- Stands still round a turning hub at a robot's wrist and leads vacuum, 0.8 bar below atmosphere, into it.
- Datum: tool axis and tool face, z = 0; the wrist lies above.
- Hub: Ø62.8, up to 180°/s. It has an air groove at z = −7.5 and O-rings at z = −3.5 and −11.5, made to seal in a Ø63 bore.
- Above, the hub's Ø70 collar ends at z = −1.5. Below, a plate 66 × 208 mm turns with its top at z = −14.
- A fixed Ø6 pin, 56 mm behind the axis, reaches down to z = −11 and must keep the ring from turning. The seals drag with about 1 Nm.
- In front, a G1/8 fitting for the hose, 15 mm across, points up past the Ø90 wrist.
- Above the hub, an empty M8 socket turns with it. It reaches 50.5 mm from the axis, at z = 13 to 21.
- It runs without grease points in wood dust.
- Make 3,000 a year.

The ring is bearing, seal face and air inlet at once. Acetal slides on the aluminium hub without lubrication, and its load is small: 1 Nm at 56 mm is 18 N on the pin.

The ring is 12.2 mm high in a gap of 12.5, and its wall is 3.5 mm. In front and behind grow lugs 18 mm wide. Moulded, such thick lugs beside a thin wall would sink and pull the bore out of round. So the part is milled from plate and its seal face bored to Ø63.

The rear lug is a fork 6.6 mm wide: it stops the ring on the pin but lets it float and centre on the hub. The fitting stands 61 mm from the axis, which leaves it 8 mm clear of the wrist and 3 mm clear of the turning socket. A plug in that socket would strike the fitting, so it must stay empty. The fitting's boss rises to z = 7, so that the thread ends above the air way. A 4.2 mm drilling from the front joins inlet and bore, and its outer end is tapped M5 for a plug. The ring is pushed on from below, so the lower O-ring crosses the drilling's mouth in the bore. The O-ring is squeezed by 0.25 mm and springs out into the mouth by as much, where a sharp edge could nick it. So that edge is rounded by 0.3 mm.

Both lugs are cut back 1 mm underneath, so the turning plate passes clear.

The part in CadQuery (millimetres):

```python
"""Swivel ring. z = 0 lies on the tool face. The lugs stand clear of the cross plate, which turns under them."""

import math
import cadquery as cq

PITCH = {2: 0.4, 2.5: 0.45, 3: 0.5, 4: 0.7, 5: 0.8, 6: 1, 8: 1.25}
G18 = 9.73
G18_DRILL = 8.8
LEAD = 0.5  # lead-in chamfer


def tan(degrees):
    return math.tan(math.radians(degrees))


ADAPTER_D, ADAPTER_T = 70, 14
SWIVEL_D = 63
SWIVEL_COLLAR = 1.5
SWIVEL_END_PLAY = 0.3
SWIVEL_LOW, SWIVEL_TOP = SWIVEL_END_PLAY / 2 - ADAPTER_T, -SWIVEL_END_PLAY / 2 - SWIVEL_COLLAR
AIR_Z = -7.5
LUG_W, LUG_RELIEF, INLET_Y, INLET_Z, INLET_LUG = 18, 1, -61, 7, 10
INLET_DEPTH, LUG_DRILLING = INLET_Z - AIR_Z + 1.5, INLET_LUG - INLET_Y - SWIVEL_D / 2 + 0.5
PORT_THREAD = 7
PLUG_THREAD = 5.5
MOUTH_ROUND = 0.3  # the lower O-ring crosses the drilling's mouth as the ring is pushed on
STAY_R = 56
STAY_PIN = (6, 70)
FORK_W = 6.6


def tapped(thread_d, thread_depth, d, depth):
    """A blind threaded hole down from z = 0, with the drill's point."""
    return (
        cq.Workplane("XZ")
        .polyline([
            (0, 0),
            (thread_d / 2, 0),
            (thread_d / 2, -thread_depth),
            (d / 2, -thread_depth),
            (d / 2, -depth),
            (0, -depth - d / 2 * tan(20)),
        ])
        .close()
        .revolve(360, (0, 0, 0), (0, 1, 0))
    )


def lug(length, low, top):
    """A block with rounded corners, running back from the front of the inlet's lug."""
    return (
        cq.Workplane("XY", origin=(0, INLET_Y - INLET_LUG, low))
        .box(LUG_W, length, top - low, centered=(True, False, False))
        .edges("|Z")
        .fillet(3)
    )


def swivel_body():
    """A ring with the inlet's lug in front, and behind a fork for the stay pin."""
    return (
        cq.Workplane("XY", origin=(0, 0, SWIVEL_LOW))
        .circle(ADAPTER_D / 2)
        .extrude(SWIVEL_TOP - SWIVEL_LOW)
        .union(lug(STAY_R + STAY_PIN[0] - INLET_Y + INLET_LUG, SWIVEL_LOW, SWIVEL_TOP))
        .edges("|Z")
        .filter(lambda e: LUG_W < abs(e.Center().y) < ADAPTER_D / 2)
        .fillet(8)
    )


low_plane = cq.Workplane("XY", origin=(0, 0, SWIVEL_LOW))
relief = low_plane.circle(3 * ADAPTER_D / 2).circle((ADAPTER_D - 1) / 2).extrude(LUG_RELIEF)
bore = low_plane.circle(SWIVEL_D / 2).extrude(ADAPTER_T)

part = (
    swivel_body()
    .union(lug(INLET_LUG + LUG_W / 2, SWIVEL_TOP, INLET_Z))
    .cut(relief)
    .cut(bore)
)
part = (
    part.edges("%CIRCLE")
    .filter(lambda e: abs(e.radius() - SWIVEL_D / 2) < 0.01)
    .sort(lambda e: e.Center().z)[-1]
    .chamfer(LEAD)
)

fork = cq.Workplane("XY").center(0, STAY_R + 4).slot2D(10 + FORK_W, FORK_W, 90).extrude(-ADAPTER_T)
port = tapped(G18, PORT_THREAD, G18_DRILL, INLET_DEPTH).translate((0, INLET_Y, INLET_Z))  # G1/8
plug = (
    tapped(5, PLUG_THREAD, 5 - PITCH[5], LUG_DRILLING)
    .rotate((0, 0, 0), (1, 0, 0), 90)
    .translate((0, INLET_Y - INLET_LUG, AIR_Z))
)

result = (
    part.cut(fork)
    .cut(port)
    .cut(plug)
    .edges()
    .filter(lambda e: (e.Center() - cq.Vector(0, -SWIVEL_D / 2, AIR_Z)).Length < 3)
    .fillet(MOUTH_ROUND)
)
```
